The transfer switch needs a carrier between its plastic blocks and the cabinet's mounting plate. x and y are from the switch's middle, y up.

- Plate: four M4 threads, 210 x 125 apart, centred on y 3.
- Two pole blocks at x -71 and 71, each held from behind by two 2.9 mm tapping screws: (-97.7, -17.4), (-44.3, 17.4), (44.3, -17.4), (97.7, 17.4).
- Arc gas blows backward out of each block through four slots, 4 x 14, at 17.8 pitch, centred on y -4 left and y 4 right. Give it at least 10 mm of depth and a way out.
- Drive: 5 mm locating pegs at (0, 0) and (-27, 32); M4 screws from the front at (18.5, +/-32.5), and from behind at (-5.5, +/-27). The latter earth its steel frame.
- The cover's rim spans 220.6 across and y -49 to 57.5.

Solenoid and spring forces stay inside the drive. Dry indoor cabinet, 3,000 a year.

At 3,000 a year a laser blank with four bends needs no die of its own, and steel can earth the drive's frame. I fold 1.5 mm sheet into a hat: a raised deck on two feet. The folds stiffen the deck along its 220 mm.

The deck stands 12 mm high, so 10.5 mm stay free behind it. Arc gas escapes there through both open ends, and the screw heads find room. One window of 64 x 18 mm behind each block uncovers all four of its slots, which together span 57.4 x 14 mm.

The deck is 112 mm deep, from y -53 to 59, and so carries the cover's rim above and below. The feet add 11 mm on each side for the plate's screws.

The base is powder coated, but feet and frame seats are masked, since paint would break the earth path. The peg holes are cut at 5.25 mm: 0.08 mm of powder on each side leaves 5.1 for the 5 mm pegs. Two 5.4 mm holes take pressed-in M4 nuts for the drive's front screws.

The model, in build123d:

```python
"""Switch base. A hat section; the deck's face lies on z = 0."""

from build123d import *

BEND_R = 1.2
CLEAR_HOLE = {2.9: 3.2, 3: 3.4, 4: 4.5, 5: 5.5}  # by the screw's size
CLINCH = {4: (5.4, 7.9), 5: (6.4, 8.7)}  # a clinch nut's hole and body
POLES, PITCH = 4, 17.8
POLE_X = [(k - (POLES - 1) / 2) * PITCH for k in range(POLES)]
BASE_W, BASE_H, BASE_T, BASE_Y, DECK_W, DECK_H = 220, 134, 1.5, 3, 112, 12
BASE_SCREWS = (210, 125)
DECK_VENT = (64, 18)
DECK_PEGS = [(0, 0), (-27, 32)]
DECK_PEG_HOLE = 5.25
BLOCK_X = 71
BLOCK_SCREWS = [(POLE_X[0], -17.4), (POLE_X[-1], 17.4)]
VENT_Y = (-11, 3)
PLUNGER_X = -5.5
YOKE_FRONT = 15
FRONT_SCREW = 12
COLUMN_AT = (18.5, 32.5)
SIDES = (-1, 1)
CUT = Mode.SUBTRACT


def bent(path, t, r):
    """The section of a sheet, t thick, whose middle follows the path, with bends of inside radius r."""
    points = [Vector(*p) for p in path]
    ways = [(b - a).normalized() for a, b in zip(points, points[1:])]
    turns = list(zip(ways[:1] + ways, ways + ways[-1:]))
    mitres = [Vector(-a.Y - b.Y, a.X + b.X) * (t / 2 / (1 + a.dot(b))) for a, b in turns]
    with BuildSketch() as section:
        Polygon(*[p - m for p, m in zip(points, mitres)], *[p + m for p, m in zip(points, mitres)][::-1], align=None)
        for p, m, (a, b) in list(zip(points, mitres, turns))[1:-1]:
            inward = m if a.cross(b).Z > 0 else -m
            fillet(section.vertices().sort_by_distance(p + inward)[0], r)
            fillet(section.vertices().sort_by_distance(p - inward)[0], r + t)
    return section.sketch


DECK_SCREWS = [(side * (x - BLOCK_X), side * y) for side in (1, -1) for x, y in BLOCK_SCREWS]
COLUMNS = [(COLUMN_AT[0], side * COLUMN_AT[1]) for side in SIDES]
FRAME_SCREWS = [(PLUNGER_X, side * (YOKE_FRONT + FRONT_SCREW)) for side in SIDES]

web, low, high = (DECK_W - BASE_T) / 2, BASE_T / 2 - DECK_H, -BASE_T / 2
path = [(-BASE_H / 2, low), (-web, low), (-web, high), (web, high), (web, low), (BASE_H / 2, low)]
with BuildPart() as base:
    extrude(Plane.YZ * bent([(y + BASE_Y, z) for y, z in path], BASE_T, BEND_R), BASE_W / 2, both=True)
    with BuildSketch():
        with Locations((0, BASE_Y)), GridLocations(*BASE_SCREWS, 2, 2):
            Circle(CLEAR_HOLE[4] / 2)
        with Locations(*FRAME_SCREWS):
            Circle(CLEAR_HOLE[4] / 2)
        with Locations(*DECK_SCREWS):
            Circle(CLEAR_HOLE[2.9] / 2)
        with Locations(*COLUMNS):
            Circle(CLINCH[4][0] / 2)
        with Locations(*DECK_PEGS):
            Circle(DECK_PEG_HOLE / 2)
        with Locations(*[(-side * BLOCK_X, side * sum(VENT_Y) / 2) for side in SIDES]):
            RectangleRounded(*DECK_VENT, 3)
    extrude(amount=-DECK_H, mode=CUT)

result = base.part
```
